- Front covering of a syringe pump's control panel. It keeps splashes and 70% ethanol out of three keys, two lamps and a dial.
- Datum: pump's left end (x), front (y), panel surface (z), mm.
- Panel: PVC, free from x 108 to 229.5 and y 0.5 to 55, rounded edges included; flat from x 108 to 227.05 and y 2.95 to 53.3. This part is glued to it.
- Keys at x 164.5, 184.5 and 204.5, y 22, in 17 mm holes. Their 3.5 mm buttons stand at z 0.2 and click within 0.25 mm of travel, at 1 N.
- Lamp lenses, 6 mm, flush with the panel at x 184.5 and 204.5, y 43.
- Dial with 16 positions at x 139.5, y 22: shaft 3.15 mm, knob 9.6 mm across. An O-ring, 3 mm inside with 1 mm cord, is squeezed between the knob and this part.
- The user must see the dial's positions and find the keys by touch.
- 300 a year.

Any gap around a key would let ethanol in, so one unbroken film covers keys and lamps. It is 0.28 mm polyester, which flexes onto the switches and withstands the wiping. The glue seals it to the panel, and is left out over the panel's holes, where it would catch the buttons and cloud the lamps.

The buttons stand 0.2 mm above the panel. A flat film would hold them down by most of their 0.25 mm travel. The film is therefore embossed warm, 0.3 mm high over 13 mm at each key, which leaves 0.1 mm of play and an edge that a finger can feel. The lamps get 6 mm windows of the same height, left translucent.

The only hole is for the dial's shaft. The O-ring touches the film on a 4 mm circle, so the hole is 3.6 mm: clear of the shaft, yet inside the seal.

Sixteen ticks, scribed 0.1 mm deep, mark the dial's positions. They lie 7 to 8 mm from its centre, outside the knob. Ticks alone are all alike and the dial turns without end, so they can't tell the user which position is set, nor can bare keys tell start from stop. The film therefore bears a number 2 mm high outside each tick, 1 to 16 clockwise from the rear, and the names control, start and stop, 3 mm high, from left to right, in front of the keys. They are printed in black on the underside of clear film, where wiping can't reach them. A grey ground printed behind them hides the panel's holes and is left out at the lamps' windows. All this is printed before embossing, while the film is flat.

The numbers need a pointer, which the knob lacks. Its designer is asked for a white line 0.5 mm wide, engraved in its top from the middle to the rim above its set screw, which faces a tick in every position.

The outline, 110.5 x 49 mm with 3 mm corners, is routed after embossing. Its right edge runs 0.2 mm onto the panel's 2.5 mm rounding, which has dropped only 0.01 mm there; the glue fills that.

CAD program (CadQuery, mm):

```python
"""Overlay. One unbroken film over keys and lamps; it flexes onto the switches, and its windows are left translucent.

The origin is the middle of its underside, which lies at x 172, y 27.5, z 0 from the pump's datum.
"""

import cadquery as cq

OVERLAY_AT, OVERLAY_L, OVERLAY_W = (172, 27.5), 110.5, 49
OVERLAY_T, EMBOSS, EMBOSS_RUN, DIAL_TICK_DEEP = 0.28, 0.3, 0.5, 0.1
DIAL_AT, DIAL_HOLE, DIAL_STEPS, DIAL_TICK_R = (139.5, 22), 3.6, 16, (7, 8)
KEYS_AT, KEY_D = [(164.5 + 20 * k, 22) for k in range(3)], 13
LAMPS_AT, LENS_D = [(x, 43) for x, _ in KEYS_AT[1:]], 6
TICK_W = 0.15
# Printed on the underside, so not drawn: 1 to 16, 2 high, centred 10 from the dial's middle, clockwise from the rear tick;
# control, start and stop, 3 high, centred 11 in front of the keys' middles; behind them a grey ground, except at the lamps.


def on_overlay(at):
    return at[0] - OVERLAY_AT[0], at[1] - OVERLAY_AT[1]


def embossing(places, d, z):
    """Keys and lamp windows are slightly embossed."""
    cone = cq.Solid.makeCone(d / 2, d / 2 - EMBOSS_RUN, EMBOSS)
    return (
        cq.Workplane("XY", origin=(0, 0, z))
        .pushPoints([on_overlay(at) for at in places])
        .eachpoint(lambda loc: cone.moved(loc), True)
    )


overlay = (
    cq.Workplane("XY")
    .box(OVERLAY_L, OVERLAY_W, OVERLAY_T, centered=(True, True, False))
    .edges("|Z")
    .fillet(3)
)
for places, d in ((KEYS_AT, KEY_D), (LAMPS_AT, LENS_D)):
    overlay = overlay.union(embossing(places, d, OVERLAY_T)).cut(embossing(places, d, 0))

dial_hole = (
    cq.Workplane("XY", origin=(*on_overlay(DIAL_AT), 0))
    .circle(DIAL_HOLE / 2)
    .extrude(OVERLAY_T)
)
dial_ticks = (
    cq.Workplane("XY", origin=(*on_overlay(DIAL_AT), OVERLAY_T))
    .polarArray(sum(DIAL_TICK_R) / 2, 0, 360, DIAL_STEPS)
    .rect(DIAL_TICK_R[1] - DIAL_TICK_R[0], TICK_W)
    .extrude(-DIAL_TICK_DEEP)
)

result = overlay.cut(dial_hole).cut(dial_ticks)
```
